People carry a full tank of dirty water by a folding bail, and this is the bar that the hand holds. It spans two flat steel arms, 236.4 mm apart inside, and an M5 × 16 screw comes through each 3 mm arm into the bar's end. The tank weighs about 9.5 kg when full, and someone will snatch it up, so count on twice that. Hands are often wet and gloved, and the bar is wiped with disinfectant. 2,000 tanks a year, one bar each.

A smooth round bar is easy to hold and to wipe, so I saw it from 16 mm acetal rod to 236.4 mm and tap both ends. It won't rust and doesn't feel cold. Disinfectants based on alcohol or quaternary ammonium don't harm it, but chlorine bleach and peracetic acid attack acetal and in time crack it, so the robot's manual must rule those two out for the bar.

Snatching the tank up puts about 190 N on the bar. With all of it in the middle and no help from the arms, the moment is 190 × 0.236 / 4 = 11 N m. A 16 mm round has a section modulus of 402 mm³, so the stress is 28 MPa, less than half of what acetal stands.

The screws reach 13 mm into the bar. The M5 threads are 17 mm deep, so a screw never bottoms before it clamps the arm, and the long thread makes up for the soft material.

The part in FreeCAD (millimetres):

```python
"""Tank handle."""

import FreeCAD as App
import Part
from FreeCAD import Vector

DIRTY = (170, 230, 32.5)
HANDLE_D = 16
HANDLE_L = DIRTY[1] + 6.4


def rounds(points, d, start, end):
    return [Part.makeCylinder(d / 2, end - start, Vector(x, y, start)) for x, y in points]


CENTRE = [(0, 0)]

handle = rounds(CENTRE, HANDLE_D, -HANDLE_L / 2, HANDLE_L / 2)[0]
holes = rounds(CENTRE, 5, -HANDLE_L / 2, 17 - HANDLE_L / 2)
holes += rounds(CENTRE, 5, HANDLE_L / 2 - 17, HANDLE_L / 2)
handle = handle.cut(holes)

result = handle
Part.show(result)
```
